- Purpose: close round a drone's arm tube and hold equipment against its other side. In one place that is an electronics housing, in another a radiator hanger.
- Tube: carbon, ground to 40 mm.
- Both counterparts take two screws of about 3 mm, 28 mm to each side of the tube's axis. Their faces end 0.5 mm short of the plane through that axis.
- The hanger is 10 mm wide along the tube. The housing has round bosses, 6.4 mm across, centred 5 mm from its end.
- Heaviest duty: a radiator with its fan, about 0.8 kg on two straps, with 3 g in a hard landing. That is 12 N a strap.
- It must grip without marking the tube by an edge, in vibration and rain.
- 1,000 a year.

Twelve newtons is little; what matters is an even grip on a carbon tube. I therefore mill the strap from 6061 with a true 40 mm seat, instead of bending a strip that would touch in places. It is anodised all over, seat included, because bare aluminium corrodes against carbon in the rain.

It is half a ring, 3 mm thick and 10 mm wide, to match the hanger. The ears reach 32 mm from the axis and are 4 mm thick, with 3.4 mm holes at 28 mm.

The ears' faces stop 0.5 mm short of the axis. With the same distance on the other side, a 1 mm gap remains, so the screws pull on the tube before the faces can meet.

The whole outline is cut flat with one cutter, which leaves its 3 mm radius where ring and ear join. It also rounds the seat's two edges beside the ears. A chamfer cutter breaks the two curved edges, the second one with the strap turned over. Beyond that, only the two screw holes need another direction, and they are drilled in a jig.

Sharp edges on the seat would mark the tube, most of all the two beside the ears, which the screws tilt inward. Those two are therefore rounded by 0.5 mm, and the two curved ones are chamfered by 0.3 mm, all before the strap is anodised.

CAD program (CadQuery, mm):

```python
"""Strap. Half a ring with two ears, flat as it is milled; it closes toward -y."""

import cadquery as cq

CLEAR = {3: 3.4, 4: 4.5, 5: 5.5, 6: 6.6}
CUTTER_R = 3
TUBE_D = 40
STRAP_W, STRAP_T, STRAP_HALF, STRAP_EAR, STRAP_SCREW, STRAP_GAP = 10, 3, 32, 4, 28, 0.5
SEAT_ROUND, SEAT_BREAK = 0.5, 0.3  # the seat's edges beside the ears, and its two curved edges

ears = cq.Workplane("XY").rect(2 * STRAP_HALF, 2 * (STRAP_GAP + STRAP_EAR)).extrude(STRAP_W)
tube = cq.Workplane("XY").circle(TUBE_D / 2).extrude(STRAP_W)
other_half = (
    cq.Workplane("XZ", origin=(0, STRAP_GAP, 0))
    .rect(2 * STRAP_HALF, 2 * STRAP_W)
    .extrude(TUBE_D)
)

strap = (
    cq.Workplane("XY")
    .circle(TUBE_D / 2 + STRAP_T)
    .extrude(STRAP_W)
    .union(ears)
    .edges("|Z")
    .filter(lambda edge: abs(edge.Center().x) < STRAP_HALF - 1 and edge.Center().y > 1)
    .fillet(CUTTER_R)
    .cut(tube)
    .cut(other_half)
)

# No sharp edge may touch the carbon
strap = (
    strap.edges("|Z")
    .filter(lambda edge: abs(edge.Center().x) < TUBE_D / 2 + 1)
    .fillet(SEAT_ROUND)
)
seat_r = TUBE_D / 2 + SEAT_BREAK
for end, direction in ((0, 1), (STRAP_W, -1)):  # cones of 45 degrees
    cone = cq.Solid.makeCone(
        seat_r, seat_r - STRAP_W / 2, STRAP_W / 2, cq.Vector(0, 0, end), cq.Vector(0, 0, direction)
    )
    strap = strap.cut(cq.Workplane(obj=cone))

screws = (
    cq.Workplane("XZ", origin=(0, 0, STRAP_W / 2))
    .pushPoints([(-STRAP_SCREW, 0), (STRAP_SCREW, 0)])
    .circle(CLEAR[3] / 2)
    .extrude(-(STRAP_GAP + STRAP_EAR))
)

result = strap.cut(screws)
```
